Behind the rear cover of a hospital robot, four hand-operated fittings need a firm mount of their own, because the cover comes off for service. Seen from the robot's front, and measured from its middle and from the top of the cabinet's floor plate, all sit 38 mm up: a 20 mm charging socket 22 mm to the left, a 16 mm switch 22 mm to the right, and a 16 mm pull knob 74 mm to each side. The cover's inner face lies 192 mm behind the middle, with a 30 mm port at each fitting, and from 13 mm above the floor plate downward it curves forward at a radius of 37 mm; the frame ends at 152 mm. The floor has M4 threads 48 mm to each side, 170 mm back, and ends at 185 mm. Each knob is pulled rearward with up to 60 N. We build 300 robots a year.

One bend does the job: a foot on the floor plate and an upright that carries all four fittings. Aluminium 5052 of 2 mm bends without cracking and needs no coating indoors. The upright's face stands at 190 mm, 2 mm inside the cover, so the fittings reach their ports. Near the floor the cover curves in, and the outside of the bend clears it by only 0.7 mm. A formed plastic cover can be 1 mm off and would then press on the panel, so SOCKET_FACE must go to 189, which leaves 1.7 mm there and 3 mm at the upright.

A knob's 60 N acts about 36 mm above the bend. Spread over 54 mm of width, that makes 60 MPa, well below yield. Both knobs together try to tip the foot over the floor's rear edge, which loads the two screws with about 300 N in all.

The panel is 188 mm wide, which leaves 20 mm from the outer fittings' centres to its edges, and its top is 58 mm above the floor. Holes are 20.2 mm for the socket and 16.2 mm for the others. Free corners are rounded to 5 mm for the fitter's hands.

CAD program (CadQuery, mm):

```python
"""Socket panel. x runs to the right as seen from the robot's front, y to the rear, both from its middle; z runs up from the ground, and the floor plate's top is at z = 232."""

import cadquery as cq

BUTTON_HOLE = 16.2
CLEAR = {2: 2.4, 3: 3.4, 4: 4.5, 5: 5.5, 6: 6.6, 8: 9}
BOWDEN_X = 74
FLOOR_Z, FLOOR_T = 227, 5
FLOOR_TOP = FLOOR_Z + FLOOR_T
SHEET = 2  # thickness of the aluminium sheet
SOCKET_X = 22
SOCKET_Z = 270
SOCKET_FACE = 190
SOCKET_AT, SOCKET_SCREWS = [(x, SOCKET_Z) for x in (-SOCKET_X, SOCKET_X, -BOWDEN_X, BOWDEN_X)], [(x, 170) for x in (-48, 48)]
SOCKET_HOLE = 20.2

edge, width = SOCKET_FACE - 2 * SHEET, 2 * BOWDEN_X + 40
bend_top = FLOOR_TOP + 2 * SHEET
top = bend_top + SOCKET_Z - FLOOR_TOP + 16

panel = (
    cq.Workplane("YZ")
    .moveTo(edge - 24, FLOOR_TOP)
    .lineTo(edge, FLOOR_TOP)
    .tangentArcPoint((SOCKET_FACE, bend_top), relative=False)
    .lineTo(SOCKET_FACE, top)
    .lineTo(SOCKET_FACE - SHEET, top)
    .lineTo(SOCKET_FACE - SHEET, bend_top)
    .tangentArcPoint((edge, FLOOR_TOP + SHEET), relative=False)
    .lineTo(edge - 24, FLOOR_TOP + SHEET)
    .close()
    .extrude(width / 2, both=True)
    .edges("|Z and <Y")
    .fillet(5)
    .edges("|Y and >Z")
    .fillet(5)
)

screws = (
    cq.Workplane("XY", origin=(0, 0, FLOOR_TOP))
    .pushPoints(SOCKET_SCREWS)
    .circle(CLEAR[4] / 2)
    .extrude(SHEET)
)
back = cq.Workplane("XZ", origin=(0, SOCKET_FACE, 0))
socket = back.pushPoints(SOCKET_AT[:1]).circle(SOCKET_HOLE / 2).extrude(SHEET)
buttons = back.pushPoints(SOCKET_AT[1:]).circle(BUTTON_HOLE / 2).extrude(SHEET)

result = panel.cut(screws).cut(socket).cut(buttons)
```
